All supplies and signals enter a load port through one window in its port plate. This part closes the window and carries the connectors. Sizes count from the window's centre.
- Window: 208 wide, 54 high, in 4 mm aluminium. The part lies on the tool's side and is fitted from there.
- Connectors: power, Ethernet and a 6 mm air union, each with an M12 neck and a nut 18 across flats behind; one 9-way and one 25-way D-sub socket.
- Earth: an M4 screw for the tool's earth, in bare metal contact.
- Assembly: the connectors are wired on the bench, so everything behind the part must pass through the window.
- A slot in the port plate, from 87 above the centre, must stay open.
- Plugs are pushed in and pulled out by hand.
- Clean, dry air at 20 to 25 °C, a few pascals above the room.
- 200 needed a year.

I use a flat sheet of 2 mm stainless steel. A laser cuts the outline and the connectors' openings, with no tool to pay for at 200 a year. The steel stays unpainted, so the earth screw meets bare metal, and tumbling takes the sharp edges off.

The sheet is 240 x 66 mm. It laps the window by 16 mm at each end and 6 mm above and below. Four M4 screws stand at ±112 and ±22, 8 mm outside the window's ends.

The connectors share one row, 12 mm below the centre. The three round ones have 12.2 holes at -88, -58 and 88, and the D-sub sockets sit at -5 and 50. The outermost nut reaches 98.4 from the centre, inside the window's 104, so the wired panel goes in as one unit. Above the power inlet is the M4 earth thread. It has under three turns in 2 mm, so a nut behind takes the tightening.

CAD program (build123d, mm):

```python
"""Socket panel."""

from collections import namedtuple
from math import acos, sin, tan
from build123d import *

PANEL_T = 2
CLEARANCE = {2.5: 2.9, 3: 3.4, 4: 4.5, 5: 5.5, 6: 6.6, 8: 9}
CAP_HEAD = {2.5: 4.5, 3: 5.5, 4: 7, 5: 8.5, 6: 10}


def both(v, about=0):
    return about - v, about + v


def grid(us, vs):
    return [(u, v) for u in us for v in vs]


def rect(u0, u1, v0, v1, r=0):
    return [(u0, v0, r), (u1, v0, r), (u1, v1, r), (u0, v1, r)]


def centred(width, height, r=0, about=(0, 0)):
    return rect(*both(width / 2, about[0]), *both(height / 2, about[1]), r)


SOCKET_ROW_Z = -12
EARTH_Z = 14
SOCKET_PANEL_SCREWS = grid(both(112), both(22))
ROUND_SOCKET_X, DSUB_X, EARTH_X = {"power": -58, "host": 88, "air": -88}, {9: 50, 25: -5}, -58
DSub = namedtuple("DSub", "cut_out spacing")
DSUB = {9: DSub(19.5, 25), 25: DSub(41.5, 47)}
DSUB_HOLE_D = 3.1
DSUB_SCREWS = [(u, SOCKET_ROW_Z) for pins, x in DSUB_X.items() for u in both(DSUB[pins].spacing / 2, x)]
CUT = Mode.SUBTRACT
FROM_FOOT = (Align.CENTER, Align.CENTER, Align.MIN)
WAY = {"+x": (1, 0, 0), "-x": (-1, 0, 0), "+y": (0, 1, 0), "-y": (0, -1, 0), "+z": (0, 0, 1), "-z": (0, 0, -1)}


def on_y(y, points):
    return [(u, y, v) for u, v in points]


def seat(point, way="+z", x=None):
    """A place whose z points along way."""
    z = Vector(WAY.get(way, way))
    return Plane(point, WAY.get(x, x) or ((0, 1, 0) if abs(z.X) > 0.01 else (1, 0, 0)), z).location


def seats(points, way="+z", x=None):
    return [seat(p, way, x) for p in points]


def outline(corners):
    """A face through the corners (u, v) or (u, v, radius)."""
    points, edges, ends = [Vector(*c[:2]) for c in corners], [], []
    for k, (p, corner) in enumerate(zip(points, corners)):
        radius = corner[2] if len(corner) > 2 else 0
        if not radius:
            ends.append((p, p))
            continue
        back, on = (points[k - 1] - p).normalized(), (points[(k + 1) % len(points)] - p).normalized()
        half = acos(back.dot(on)) / 2
        ends.append((p + back * (radius / tan(half)), p + on * (radius / tan(half))))
        edges.append(Edge.make_three_point_arc(ends[-1][0], p + (back + on).normalized() * (radius / sin(half) - radius), ends[-1][1]))
    edges += [Edge.make_line(a[1], b[0]) for a, b in zip(ends, ends[1:] + ends[:1]) if (a[1] - b[0]).length > 1e-6]
    return Face(Wire(edges))


def slab(corners, axis, start, end, mode=Mode.ADD):
    """Extrudes an outline along an axis. Its corners are (y, z) for x, (x, z) for y and (x, y) for z."""
    plane = {"x": Plane.YZ.offset(start), "y": Plane.XZ.offset(-start), "z": Plane.XY.offset(start)}[axis]
    extrude(plane * outline(corners), end - start, dir=WAY["+" + axis], mode=mode)


def rod(d, points, way, length, mode=Mode.ADD):
    with Locations(*[Plane(p, z_dir=WAY.get(way, way)) for p in points]):
        Cylinder(d / 2, length, align=FROM_FOOT, mode=mode)


def drill(d, points, way, depth):
    rod(d, points, way, depth, CUT)


def clear(m, points, way, depth, bore=0, sunk=False):
    """Clearance holes for M screws: plain, counterbored so deep, or countersunk."""
    drill(CLEARANCE[m], points, way, depth)
    if bore:
        drill(CAP_HEAD[m] + 1, points, way, bore)
    if sunk:
        with Locations(*seats(points, way)):
            Cone(1.12 * m, m / 2, 0.62 * m, align=FROM_FOOT, mode=CUT)


def tap_through(m, points, way, depth):
    """M threads that run out into the open."""
    drill(m, points, way, depth)


width, height, corner_r, bulkhead_d, dsub_h, dsub_r = 240, 66, 4, 12.2, 11, 2
with BuildPart() as p:
    slab(centred(width, height, corner_r), "y", -PANEL_T, 0)
    clear(4, on_y(0, SOCKET_PANEL_SCREWS), "-y", PANEL_T)
    drill(bulkhead_d, on_y(0, grid(ROUND_SOCKET_X.values(), [SOCKET_ROW_Z])), "-y", PANEL_T)
    tap_through(4, [(EARTH_X, 0, EARTH_Z)], "-y", PANEL_T)
    for pins, x in DSUB_X.items():
        slab(centred(DSUB[pins].cut_out, dsub_h, dsub_r, (x, SOCKET_ROW_Z)), "y", -PANEL_T, 0, CUT)
    drill(DSUB_HOLE_D, on_y(0, DSUB_SCREWS), "-y", PANEL_T)

result = p.part
```
